This cap closes a toilet fill valve's pressure chamber and carries its float lever. Datum: valve axis, and a plane 3.2 mm above the body's rim; x is forward, sizes in mm.

- Body: bore 43.3 at the O-ring; four 33 degree lugs, 28.2 radius on a 25.6 radius rim, undersides at −7.4, the first starting at −63 degrees (anticlockwise from x, seen from above); 35 degree turn, clockwise to lock. Two 8 mm nozzles point forward at y ±15, −16. O-ring 40 × 2.
- Diaphragm: 2.4 bead, radii 9.2 to 11.6. Its lip, 17.4 radius, must close air holes against a face at −3.
- Insert: top at −2.8, lifts 1.5. Its 1.2 hole has a 0.8 land starting at −8.5; fill it to leave 0.35 mm².
- Lever: pivot at x 4, +5.5; arm holes 3.2, inner faces 25.6 each side. Its cover is 44 wide at the pivots, with its edge at +1.7; its leg drops in front, at x 33.6 where it passes the datum plane. Its pad, at x −6 and +9.4, swings down 6.5 degrees to close the chamber's vent.
- Key: 4.4 × 2.8 shank at 28.6 radius, −53 degrees.

Pressure of 1.03 MPa lifts the cap with 417 N for years, at 5 to 45 °C. Yearly: 300,000.

Steady load calls for stiffness, so the cap is injection moulded in acetal. Windows above the four bayonet hooks let the mould open in a straight pull. They also cut the direct path from hook to deck, so the load runs through a skirt about 4 mm thick and 16 degree end walls, rounded 2 mm into the deck. Eight braces stiffen the roof.

Seals work radially, because creep would relax a clamped face. The bead's groove is 1.9 mm wide, a 21% squeeze; the O-ring's 40.2 mm gland gives 22%.

A 1.0 mm pin runs through the insert's hole and stays in its land throughout the lift. Four stops end that lift.

The 1.2 mm vent rises through a nozzle whose tip leans 6.5 degrees, to meet the pad squarely. Sixteen 2.4 mm air holes lie within the lip's reach. The lever snaps over 3 mm pins with bevelled tops.

The model, in CadQuery:

```python
"""Cap."""

import math

import cadquery as cq

DRAFT = 1
FINE_DRAFT = 0.6
PLAY = 0.2
DECK_T = 3
CUP_R = 24.7
CUP_WALL = 3
SEAT_Z = -6.5
LIFT = 1.5
BEAD_R = 9.2
BEAD_W = 2.4
BEAD_SQUEEZE = 0.25
GROOVE_Z = 0.8
CENTRE_T = 2.5
INSERT_R = 5.2
INSERT_T = 1.2
INSERT_NOSE = 2
BLEED_LAND = 0.8
BLEED_PIN_R = 0.5
PILOT_R = 0.6
PILOT_X = -6
COLLAR_R, DOME_R, DOME_H, VENTS, VENT_R, VENT_CIRCLE = 12.2, 13.7, 3.5, 16, 1.2, 15.2
BRACES = 8
BRACE_T = 2.4
CAP_BRACE_Z = 7.5
CAP_BRACE = [(0, 0), (20.8, 0), (19.3, 0.8), (18.8, 2), (17, CAP_BRACE_Z), (0, CAP_BRACE_Z)]
SPIGOT_R, SPIGOT_BORE_R, SPIGOT_Z = CUP_R - CUP_WALL - PLAY / 2, 18.3, -9.5
GLAND_R = 20.1
GLAND_Z = -5.2
GLAND_H = 2.7
LUG_T = 4.2
HOOK_R = 26
HOOK_T = 3.6
HOOK_ROOT = 0.6
DECK_ROOT = 2
HOOK_RAMP, RAMP_ANGLE, STOP_R, STOP_ARC = 0.5, 15, 27.6, 16
LUG_ARC = 33
LUG_ANGLE = -63
LUG_STARTS = [LUG_ANGLE + 90 * k for k in range(4)]
RIM_Z = -DECK_T - PLAY
LUG_Z = RIM_Z - LUG_T
HOOK_Z = LUG_Z - HOOK_T
CAP_R, CAP_BORE_R, SKIRT_R, CAP_FLAT, SKIRT_H = 32.5, 28.5, 30.3, 31.6, 15
NOTCH_H, NOTCH_FROM, NOTCH_ARC = 3.7, -76, 126
GUARD_H, GUARD_T, GUARD_END = 9, 1.5, 6.5
KEY_R = 28.6
KEY_ANGLE = -53
KEY_RIB_R = 29.3
KEY_RIB_ANGLE = -74
KEY_T = 2.8
KEY_SHANK = 4.4
KEY_BARB = 0.55
PIVOT_X, PIVOT_Z, PIN_R, PIN_GRIP, POST_W, SWING = 4, 5.5, 1.5, 1.4, 6, 6.5
PAD_Z = 9.4
PAD_SQUEEZE = 0.2
COVER_FLAT = 22
COVER_EDGE = 1.7
ARM_R = 28
ARM_T = 2.4
POST_Y = ARM_R - ARM_T - PLAY


def about_z(body, angle):
    return body.rotate((0, 0, 0), (0, 0, 1), angle)


def turned(*outline, arc=360, start=0):
    """An (r, z) outline revolved about Z."""
    body = cq.Workplane("XZ").polyline(outline).close().revolve(arc, (0, 0, 0), (0, 1, 0))
    return about_z(body, start)


def sector(r0, r1, z0, z1, start=0, arc=360):
    return turned((r0, z0), (r1, z0), (r1, z1), (r0, z1), arc=arc, start=start)


def rounded(*outline, corner, radius):
    """An outline with one of its corners rounded."""
    return (
        cq.Sketch()
        .polygon([*outline, outline[0]])
        .vertices(cq.selectors.NearestToPointSelector((*corner, 0)))
        .fillet(radius)
    )


def drafted(x0, x1, y0, y1, z0, z1, angle=DRAFT):
    """A rectangle extruded from z0 to z1; it narrows on the way, or widens if the angle is negative."""
    width, depth = abs(x1 - x0), abs(y1 - y0)
    if angle < 0:
        # Start from the wide end
        growth = 2 * abs(z1 - z0) * math.tan(math.radians(-angle))
        width, depth = width + growth, depth + growth
        z0, z1 = z1, z0
    return (
        cq.Workplane("XY", origin=((x0 + x1) / 2, (y0 + y1) / 2, z0))
        .rect(width, depth)
        .extrude(z1 - z0, taper=abs(angle))
    )


def key_slot(play, z0, z1):
    """The key's way through the cap."""
    half = KEY_SHANK / 2 + play
    slot = drafted(KEY_R - KEY_T / 2 - 0.1, KEY_R + KEY_T / 2 + 0.1, -half, half, z0, z1, -DRAFT)
    return about_z(slot, KEY_ANGLE)


def pin_window(side):
    return drafted(PIVOT_X - PIN_R - PLAY, PIVOT_X + PIN_R + PLAY,
                   side * (POST_Y - 0.15), side * (POST_Y + PIN_GRIP + 0.7),
                   PIVOT_Z, -DECK_T - DECK_ROOT, -FINE_DRAFT)


def hook_window(start):
    low = LUG_Z - HOOK_RAMP - 0.3
    return turned((HOOK_R - 0.1, low), (CAP_BORE_R + 0.1, low), (CAP_BORE_R + 0.2, 0), (HOOK_R - 0.2, 0), start=start, arc=LUG_ARC)


under, groove_in, groove_out = -DECK_T, BEAD_R + BEAD_SQUEEZE, BEAD_R + BEAD_W - BEAD_SQUEEZE
stop, pin_end, nose, gland = SEAT_Z + CENTRE_T + INSERT_T + LIFT, PLAY + PIN_GRIP, SEAT_Z - INSERT_NOSE, GLAND_Z - GLAND_H

# Collared roof, deck and skirt; a spigot that centres the cap and keeps the O-ring behind a bead; the groove for the diaphragm
section = rounded(
    (0, DOME_H), (COLLAR_R - BRACE_T, DOME_H), (COLLAR_R - BRACE_T + 0.1, CAP_BRACE_Z), (COLLAR_R - 0.1, CAP_BRACE_Z),
    (COLLAR_R, DOME_H), (DOME_R - 0.2, DOME_H - 2), (DOME_R, 0), (CAP_R, 0), (CAP_R - 0.3, -SKIRT_H),
    (SKIRT_R + 0.1, -SKIRT_H), (SKIRT_R, HOOK_Z), (CAP_BORE_R + 0.1, HOOK_Z), (CAP_BORE_R, under),
    (SPIGOT_R, under), (SPIGOT_R, GLAND_Z), (GLAND_R + 0.4, GLAND_Z), (GLAND_R, GLAND_Z - 0.4),
    (GLAND_R, gland), (GLAND_R + 0.2, gland - 0.4), (GLAND_R - 0.3, SPIGOT_Z),
    (SPIGOT_BORE_R + 0.1, SPIGOT_Z), (SPIGOT_BORE_R, under),
    (groove_out + 0.3, under), (groove_out, under + 0.5), (groove_out, GROOVE_Z - 0.5), (groove_out - 0.5, GROOVE_Z),
    (groove_in + 0.5, GROOVE_Z), (groove_in, GROOVE_Z - 0.5), (groove_in, under + 0.7), (groove_in - 0.3, under + 0.3),
    (groove_in - 1.4, under + 0.3), (groove_in - 2.4, 0), (0, 0),
    corner=(CAP_BORE_R, under), radius=DECK_ROOT,
)
cap = cq.Workplane("XZ").placeSketch(section).revolve(360, (0, 0, 0), (0, 1, 0))

# A flat for the leg, a notch for the nozzles, and a guard wall round the lever's arms
flat = (
    cq.Workplane("XZ")
    .polyline([(CAP_FLAT, 1), (CAP_FLAT - 0.3, -SKIRT_H), (40, -SKIRT_H), (40, 1)])
    .close()
    .extrude(40, both=True)
)
cap = cap.cut(flat)
cap = cap.cut(sector(CAP_BORE_R - 1, CAP_R + 1, -SKIRT_H, NOTCH_H - SKIRT_H, NOTCH_FROM, NOTCH_ARC))
profile = rounded((-40, 0), (GUARD_END, 0), (GUARD_END - 0.3, GUARD_H), (-40, GUARD_H),
                  corner=(GUARD_END - 0.3, GUARD_H), radius=1.5)
guard = cq.Workplane("XZ").placeSketch(profile).extrude(40, both=True)
cap = cap.union(guard.intersect(
    turned((CAP_R - GUARD_T - 0.2, 0), (CAP_R, 0), (CAP_R - 0.15, GUARD_H), (CAP_R - GUARD_T, GUARD_H))
))

# Bayonet hooks, each under a window: a ramp draws the cap down, and an end wall stops it and ties the hook to the deck
root, back = CAP_BORE_R - HOOK_ROOT, CAP_BORE_R + 0.5
above_ramp = (
    cq.Workplane("XY")
    .box(80, 80, 10, centered=(True, True, False))
    .rotate((0, 0, 0), (1, 0, 0), RAMP_ANGLE)
    .translate((0, 0, LUG_Z - HOOK_RAMP))
)
wall = rounded((STOP_R + 0.1, HOOK_Z), (back, HOOK_Z), (back, 0), (CUP_R, 0), (CUP_R, under), (STOP_R, under),
               corner=(STOP_R, under), radius=DECK_ROOT)
end_wall = cq.Workplane("XZ").placeSketch(wall).revolve(STOP_ARC, (0, 0, 0), (0, 1, 0))
hook = (
    sector(HOOK_R, back, HOOK_Z, LUG_Z, arc=LUG_ARC)
    .cut(above_ramp)
    .union(turned((root - 1, LUG_Z - 1), (back, LUG_Z - 1), (back, LUG_Z + back - root), arc=LUG_ARC))
    .union(about_z(end_wall, LUG_ARC))
)
for start in LUG_STARTS:
    cap = cap.cut(hook_window(start)).union(about_z(hook, start))

# A slot for the key, and a rib beside it
cap = cap.cut(key_slot(PLAY, HOOK_Z, 0)).cut(key_slot(KEY_BARB + 0.15, LUG_Z + 0.1, 0))
cap = cap.union(sector(CUP_R, KEY_RIB_R, 0, 1.2, KEY_RIB_ANGLE, 3))

# Braces against the pressure, air holes between them, lift stops, and a pin that stands right through the bleed hole
brace = drafted(COLLAR_R - 1, SPIGOT_R, -BRACE_T / 2, BRACE_T / 2, 0, CAP_BRACE_Z).intersect(turned(*CAP_BRACE))
for k in range(BRACES):
    cap = cap.union(about_z(brace, 360 / BRACES * k))
cap = cap.cut(
    cq.Workplane("XY").polarArray(VENT_CIRCLE, 180 / VENTS, 360, VENTS).circle(VENT_R).extrude(-2 * DECK_T)
)
cap = cap.union(cq.Workplane("XY").polarArray(INSERT_R - 0.5, 45, 360, 4).rect(3, 1.4).extrude(stop))
cap = cap.union(turned((0, 0), (1, 0), (BLEED_PIN_R, nose + BLEED_LAND + LIFT), (BLEED_PIN_R, nose - 0.7), (0.3, nose - 1), (0, nose - 1)))

# Pilot nozzle: its tip leans to meet the pad squarely
nozzle = turned((0, DOME_H), (2.4, DOME_H), (PILOT_R, PAD_Z), (0, PAD_Z)).translate((PILOT_X, 0, 0))
shut = (
    cq.Workplane("XY")
    .box(40, 40, 10, centered=(True, True, False))
    .translate((0, 0, PAD_Z + PAD_SQUEEZE - PIVOT_Z))
    .rotate((0, 0, 0), (0, 1, 0), -SWING)
    .translate((PIVOT_X, 0, PIVOT_Z))
)
cap = cap.union(nozzle.cut(shut))
cap = cap.cut(
    turned((0, 0), (1, 0), (0.9, DOME_H), (PILOT_R, DOME_H + 2), (PILOT_R, PAD_Z), (0, PAD_Z)).translate((PILOT_X, 0, 0))
)

# Pivot posts guide the cover sideways; each has a bevelled pin over a window, and a rest for a push from above
bevel = (
    cq.Workplane("XY")
    .box(10, 10, 10, centered=(True, True, False))
    .rotate((0, 0, 0), (1, 0, 0), -55)
    .translate((0, POST_Y + PLAY, PIVOT_Z + PIN_R))
)
pin = (
    turned((0, -1), (PIN_R, -1), (PIN_R, pin_end - 0.2), (PIN_R - 0.2, pin_end), (0, pin_end))
    .rotate((0, 0, 0), (1, 0, 0), -90)
    .translate((0, POST_Y, PIVOT_Z))
    .cut(bevel)
)
for side in (1, -1):
    post = drafted(PIVOT_X - POST_W / 2, PIVOT_X + POST_W / 2, side * (COVER_FLAT + PLAY), side * POST_Y, 0, PIVOT_Z + 2.5)
    rest = (
        cq.Workplane("XY")
        .box(1.4, 3, COVER_EDGE - 0.3, centered=(True, True, False))
        .translate((PIVOT_X, side * (COVER_FLAT - 0.5), 0))
    )
    cap = (
        cap.union(post)
        .cut(pin_window(side))
        .union(about_z(pin, 90 - 90 * side).translate((PIVOT_X, 0, 0)))
        .union(rest)
    )

# The lever's lower stop
cap = cap.union(
    cq.Workplane("XY").box(2.4, 8, COVER_EDGE, centered=(True, True, False)).translate((SKIRT_R - 0.5, 0, 0))
)

result = cap
```
